We need the outer wall of one side of a welding positioner's base, 120 a year. It forms the outside of a hollow cheek and of the hollow leg below it.

Measure x forward from the tilt axis and z up from the floor; the axis is at z = 792.

- Bearing seat: its underside lies 83 mm below and behind the axis, falls forward at 55 degrees and is 210 mm long.
- Foot pads: tops at z = 15, centres at x = 495, -330 and -805.
- Covers: rear at x = -830, top at z = 832.
- At full tilt the underside of the table's rim leans 30 degrees from vertical, 101 mm from the axis.
- Work of 650 mm radius turns about a level line along x at z = 792, ahead of x = 140; the leg's inner face is 355 mm from the centre plane.
- Cable clips need M8 threads at x = -593 and -533, z = 263.

The leg's other walls are 10 mm thick and make it 95 mm wide. The front pad pushes up with 14.8 kN. The shop is dusty, with weld spatter.

The highest bending is where the leg leaves the cheek, about 804 mm behind the front pad: 14.8 kN × 0.804 m = 11.9 kN m. I cut cheek and leg as one piece, so no butt weld crosses that corner.

With a leg 120 mm high and this wall 10 mm thick, the box has a section modulus of 124 cm³ and sees 96 MPa. S235 carries that and welds easily. The leg's top at z = 135 stays well below the turning work, and its nose slopes at 45 degrees to the toe at x = 513, over the front pad.

The cheek's front edge leans 30 degrees, parallel to the tilted table and 61 mm from the axis, which leaves 40 mm. The upper front corner is cut at 55 degrees, 213 mm long, to take the bearing seat.

Laser cutting gives the outline without tooling. The two M8 holes are drilled and tapped after welding, and the plate is painted with the base.

The part in CadQuery (millimetres):

```python
"""Near side plate, drawn flat: Y here is the brief's z, and Z runs outward from the plate's inner face."""

from math import cos, radians, sin, tan
import cadquery as cq


def polar(radius, angle):
    return cq.Vector(radius * cos(radians(angle)), radius * sin(radians(angle)))


AXIS_Z = 792
PLATE = 10
REAR_X, TOP_Z = -830, 832
UNDERCUT = 30
FRONT_OFFSET = 61
LEG_HEIGHT = 120
TOE_X = 513
NOSE_ANGLE = 45
PAD_T = 15
SEAT_ANGLE = 55
SEAT_T = 25
CLIP_HOLES, CLIP_THREAD = [(-593, 263), (-533, 263)], 8
LEG_TOP = PAD_T + LEG_HEIGHT
AXIS = cq.Vector(0, AXIS_Z)
FRONT_OUT, FRONT_UP = polar(1, -UNDERCUT), polar(1, 90 - UNDERCUT)
SEAT_OUT = polar(1, 90 - SEAT_ANGLE)
CENTRE_HEIGHT = 58
SEAT_DEPTH = CENTRE_HEIGHT + SEAT_T


def on_line(normal, offset, z):
    """The point at height z of a sloping face that lies offset from the tilt axis."""
    return cq.Vector((offset - normal.y * (z - AXIS_Z)) / normal.x, z)


ROOT = on_line(FRONT_OUT, FRONT_OFFSET, LEG_TOP)
CREST = on_line(SEAT_OUT, -SEAT_DEPTH, TOP_Z)
TOE = cq.Vector(TOE_X, PAD_T)
NOSE = cq.Vector(TOE_X - LEG_HEIGHT / tan(radians(NOSE_ANGLE)), LEG_TOP)


def chin(inset=0):
    """Where the cheek's front, or a line inset behind it, meets the underside of the seat."""
    start = ROOT - FRONT_OUT * inset
    return start + FRONT_UP * ((-SEAT_DEPTH - (start - AXIS).dot(SEAT_OUT)) / FRONT_UP.dot(SEAT_OUT))


def side_outline():
    return (
        cq.Workplane("XY")
        .polyline([(REAR_X, PAD_T), TOE, NOSE, ROOT, chin(), CREST, (REAR_X, TOP_Z)])
        .close()
    )


plate = (
    side_outline()
    .extrude(PLATE)
    .faces(">Z")
    .workplane(origin=(0, 0, 0))
    .pushPoints(CLIP_HOLES)
    .hole(CLIP_THREAD)
)

result = plate
```
